- Once a year a service engineer presses this part with a pen to try a breaker's trip. It must not be pressed by accident.
- Datum: the underside of the face cover, which is 2.5 mm thick with a 7.4 mm hole.
- Below it, in line, the main cover has a 10 mm bore 3.3 mm deep, then a 6.6 mm bore to 11.5 mm, then a 3.8 mm hole.
- In the 6.6 mm bore stands a return spring, 4.6 mm inside and 10 mm long when fitted. It pushes with about 2.4 N at rest and 3.8 N after 1.8 mm of travel (0.79 N/mm, 13 mm free).
- The trip bar's finger lies 22.8 mm below the datum. It must stay untouched at rest and be pushed down at least 0.9 mm.
- Live parts lie beneath, at up to 1000 V. The front is finger-safe to IP20.
- Volume: 30,000 a year.

A pen must reach the trip bar but a knuckle must not, so the 7 mm head ends flush with the face cover. A conical dimple, 4 mm wide and 2 mm deep, keeps the pen's tip from slipping.

A flange of 9.4 mm does three jobs. It can't pass the 7.4 mm hole, so the cover keeps the button in. The spring pushes on its underside. At 1.5 mm thick in a 3.3 mm bore, it also stops the travel at 1.8 mm.

The stem ends 22.4 mm below the datum, 0.4 mm short of the finger, so tolerances don't load the trip bar at rest. The other 1.4 mm of travel exceeds the 0.9 mm needed.

The stem tapers from 3.5 to 3.1 mm. That gives it draft, fits inside the spring and runs freely in the 3.8 mm hole.

Flame-retardant polycarbonate insulates the user from the live parts. The button is round throughout, and its mould parts at the flange.

CAD program (build123d, mm):

```python
"""Trip button. Origin on top of its flange; the dimple takes a pen's tip."""

from build123d import *

DEPTH = 103
SEAM = 78
PANEL_T = 2.5  # thickness of the face cover
FACE_Y = DEPTH - PANEL_T
BUTTON_D = 7
FLANGE_T = 1.5

stem = FACE_Y - SEAM - 0.1
with BuildPart() as button:
    with BuildSketch():
        Polygon((0, 0.5), (2, PANEL_T), (BUTTON_D / 2, PANEL_T), (BUTTON_D / 2, 0), (BUTTON_D / 2 + 1.2, 0),
                (BUTTON_D / 2 + 1.2, -FLANGE_T), (1.75, -FLANGE_T), (1.55, -stem), (0, -stem), align=None)
    revolve(axis=Axis.Y)

result = button.part
```
